A small circuit board with a rate gyro has to be stuck to a flat foam shelf inside a model jet, and shielded from the buzz of fans that turn about 1,000 times a second. The board is 42 × 24 mm and weighs a few grams. From its centre, rows of three soldered pins cross it at 18, 14 and 10 mm to the left and at 14 and 18 mm to the right, each from 4 to 9 mm toward one long edge. Their ends stand 1.8 mm out of the underside. Turns reach 8 g. One per aircraft makes 5,000 a year.

Soft double-sided foam tape does both jobs: it sticks the board down and lets it float a little. The pin ends set the thickness. At 2 mm the tape holds them 0.2 mm clear of the shelf; if they touched it, they would carry the buzz straight to the gyro.

The tape must also leave the pins free, or the board would rock on them. So the outline is a T. Its bar, 40 × 12.4 mm, covers the half of the board without pins, and its stem, 15 mm wide, runs up between the two groups to support the other long edge. Every edge keeps at least 2.5 mm from the nearest pin's centre and 1 mm from the board's rim. That leaves some 640 mm² of adhesive for a load well under 1 N.

Corners are rounded to 1 mm, which suits a bent steel-rule die. The T is the same left and right, so either face can go up.

The part in FreeCAD (millimetres):

```python
"""Gyro pad. Foam tape under the gyro; it leaves the headers' pins free"""

import FreeCAD as App
import Part
from FreeCAD import Vector

BOARD = (42, 24, 1.2)
PAD_T = 2
PAD_R = 1
HEADER_X, HEADER_Y = {"left ESC": 18, "left servo": 14, "receiver": -10, "right servo": -14, "right ESC": -18}, 6.5
PIN_PITCH = 2.54


def pad_corners():
    stem, bar = min(abs(x) for x in HEADER_X.values()) - PIN_PITCH, HEADER_Y - 2 * PIN_PITCH
    x, y = BOARD[0] / 2 - 1, BOARD[1] / 2 - 1
    right = [(x, -y), (x, bar), (stem, bar), (stem, y)]
    return [*right, *[(-x, y) for x, y in right[::-1]]]


points = [Vector(x, y, 0) for x, y in pad_corners()]
outline = Part.Face(Part.makePolygon(points + points[:1]))
pad = outline.extrude(Vector(0, 0, PAD_T))
upright = [e for e in pad.Edges if e.BoundBox.ZLength > PAD_T / 2]
pad = pad.makeFillet(PAD_R, upright)

result = pad
Part.show(result)
```
